Base of a robot stand, 80 a year. Datum: the stand's middle on the floor; -x is the docking end.

- Frame welded on top at z = 138: columns 80 × 160 at x = -340 and 170, posts out to x = ±790, y = ±125. The columns bring 600 N·m about x.
- Ballast 1,560 × 490 × 40 hangs beneath on M8 screws at (±745, ±222), with castors under it at (±705, ±205) that are levelled by hand.
- Pallet truck from the side: forks 160 wide at x = ±190, 85 high.
- A docking tongue passes the end below z = 91.
- M5 screws from above: (-265, -92), (95, -92), (250 and 620, -60 and 90), (±45, 92), (-630 and -410, 70).
- Pallet stops on both long sides: M5 at x = -760 and -725, z = 106.

Width at most 600, for the pallets beside it.

The plinth is a shallow tray turned upside down, laser cut from 6 mm S235 and bent on four sides. It welds to the frame, and 6 mm takes M5 threads directly.

It measures 1,600 × 530, so the ballast clears the 8 mm bends. The slab lies flat against the top and backs it where the columns press down. Where they pull up, the corner screws alone would hold the top too weakly: each column brings 300 N·m, which over its 160 mm lifts one wall with about 1,900 N, and the nearest corner screw is some 400 mm away, so the 6 mm sheet would flex there alone. Four more M8 screws therefore tie the top to the slab at (-340, ±100) and (170, ±100), 20 mm outside the walls that lift. The slab's designer is asked for four M8 threads, 18 deep, at these places. Its underside comes to 138 - 6 - 40 = 92, above the forks.

The long sides reach down to z = 32 and hide the ballast. Each has two fork openings 185 wide, 12.5 more than the fork on each side, and 90 high. Beyond x = ±640 they are cut back to the same height, so that a hand reaches the castors. The end flanges stop at 92, because the tongue passes below.

Four 9 mm holes at the corners and four beside the columns take the ballast's screws. Two slots of 60 × 6 lie in the top at x = -690.

CAD program (FreeCAD, mm):

```python
"""Plinth."""

import math

import FreeCAD as App
import Part
from FreeCAD import Vector

CLEAR = {3: 3.4, 4: 4.5, 5: 5.5, 6: 6.6, 8: 9, 12: 13.5}
BACK_FOOT = 40
BACK_SCREWS = 360
PLINTH_L, PLINTH_W, PLINTH_Z, PLINTH_T, PLINTH_BEND, PLINTH_LOW = 1600, 530, 138, 6, 8, 32
FORK_W, FORK_X, PLINTH_CUT = 185, 190, 640
BALLAST_T = 40
BALLAST_BOLTS = (1490, 444)
COLUMN_BOLTS = (510, 200)  # about ARM_X: beside the columns, into the ballast
BALLAST_Z = PLINTH_Z - PLINTH_T - BALLAST_T
STAND_BACK_Y = -70
ARM_X = -85
PALLET_STOP_X = -690
PALLET_STOP_Z = 106
PALLET_STOP_SCREWS = (-70, -35)
PLINTH_SLOT, PLINTH_SLOT_Y = (60, 6), 204  # in line with each pallet stop
CONTROLLER_AT = (435, 15)
CONTROLLER_SCREWS = (370, 150)
VALVE_AT = (ARM_X + 85, 92)
VALVE_SCREWS = 90
BATTERY_AT = (-520, 70)
BATTERY_SCREWS = 220


def corners(l, w):
    return [(a * l / 2, b * w / 2) for a in (-1, 1) for b in (-1, 1)]


def arch(width, low, high, radius, depth):
    """A block centred on the z axis, with its two upper edges along y rounded."""
    x, y, z = width / 2, -depth / 2, high - radius
    k = radius * (1 - math.sqrt(0.5))
    left, right = Vector(-x, y, z), Vector(x, y, z)
    top_left, top_right = Vector(-x + radius, y, high), Vector(x - radius, y, high)
    low_left, low_right = Vector(-x, y, low), Vector(x, y, low)
    outline = [
        Part.LineSegment(low_left, left),
        Part.Arc(left, Vector(-x + k, y, high - k), top_left),
        Part.LineSegment(top_left, top_right),
        Part.Arc(top_right, Vector(x - k, y, high - k), right),
        Part.LineSegment(right, low_right),
        Part.LineSegment(low_right, low_left),
    ]
    wire = Part.Wire([curve.toShape() for curve in outline])
    return Part.Face(wire).extrude(Vector(0, depth, 0))


def folded(width, low, depth):
    """A sheet along y that is bent down at right angles on both sides."""
    outer = arch(width, low, PLINTH_Z, PLINTH_BEND + PLINTH_T, depth)
    inner = arch(width - 2 * PLINTH_T, low - 1, PLINTH_Z - PLINTH_T, PLINTH_BEND, depth + 2)
    return outer.cut(inner)


def slot(x, y, length, width):
    """A slot along y, down through the top."""
    r, half = width / 2, length / 2
    a, b = Vector(x - r, y - half + r, PLINTH_Z), Vector(x + r, y - half + r, PLINTH_Z)
    c, d = Vector(x + r, y + half - r, PLINTH_Z), Vector(x - r, y + half - r, PLINTH_Z)
    outline = [
        Part.Arc(a, Vector(x, y - half, PLINTH_Z), b),
        Part.LineSegment(b, c),
        Part.Arc(c, Vector(x, y + half, PLINTH_Z), d),
        Part.LineSegment(d, a),
    ]
    wire = Part.Wire([curve.toShape() for curve in outline])
    return Part.Face(wire).extrude(Vector(0, 0, -PLINTH_T))


def hole(x, y, radius):
    return Part.makeCylinder(radius, PLINTH_T + 1, Vector(x, y, PLINTH_Z), Vector(0, 0, -1))


def floor_screws():
    """What is screwed down inside the cabinet: backplate, controller, valve and battery."""
    back = [(ARM_X + a * BACK_SCREWS / 2, STAND_BACK_Y - BACK_FOOT / 2 - 2) for a in (-1, 1)]
    controller = [(CONTROLLER_AT[0] + x, CONTROLLER_AT[1] + y) for x, y in corners(*CONTROLLER_SCREWS)]
    valve = [(VALVE_AT[0] + a * VALVE_SCREWS / 2, VALVE_AT[1]) for a in (-1, 1)]
    battery = [(BATTERY_AT[0] + a * BATTERY_SCREWS / 2, BATTERY_AT[1]) for a in (-1, 1)]
    return back + controller + valve + battery


gap = PLINTH_T + PLINTH_BEND
plinth = folded(PLINTH_W, PLINTH_LOW, PLINTH_L - 2 * gap).rotated(Vector(0, 0, 0), Vector(0, 0, 1), 90)

openings = []
for x, width in ((FORK_X, FORK_W), (PLINTH_CUT + 100, 200)):
    opening = arch(width, 0, BALLAST_Z - 2, 5, PLINTH_W + 2)
    openings += [opening.translated(Vector(a * x, 0, 0)) for a in (-1, 1)]
plinth = plinth.cut(openings)

plinth = plinth.fuse(folded(PLINTH_L, BALLAST_Z, PLINTH_W - 2 * gap)).removeSplitter()

holes = [hole(x, y, CLEAR[8] / 2) for x, y in corners(*BALLAST_BOLTS)]
holes += [hole(ARM_X + x, y, CLEAR[8] / 2) for x, y in corners(*COLUMN_BOLTS)]  # hold the top down where a column pulls up
holes += [hole(x, y, 2.5) for x, y in floor_screws()]
for x in PALLET_STOP_SCREWS:
    start = Vector(PALLET_STOP_X + x, -PLINTH_W / 2 - 1, PALLET_STOP_Z)
    holes.append(Part.makeCylinder(2.5, PLINTH_W + 2, start, Vector(0, 1, 0)))
holes += [slot(PALLET_STOP_X, a * PLINTH_SLOT_Y, *PLINTH_SLOT) for a in (-1, 1)]

result = plinth.cut(holes)
Part.show(result)
```
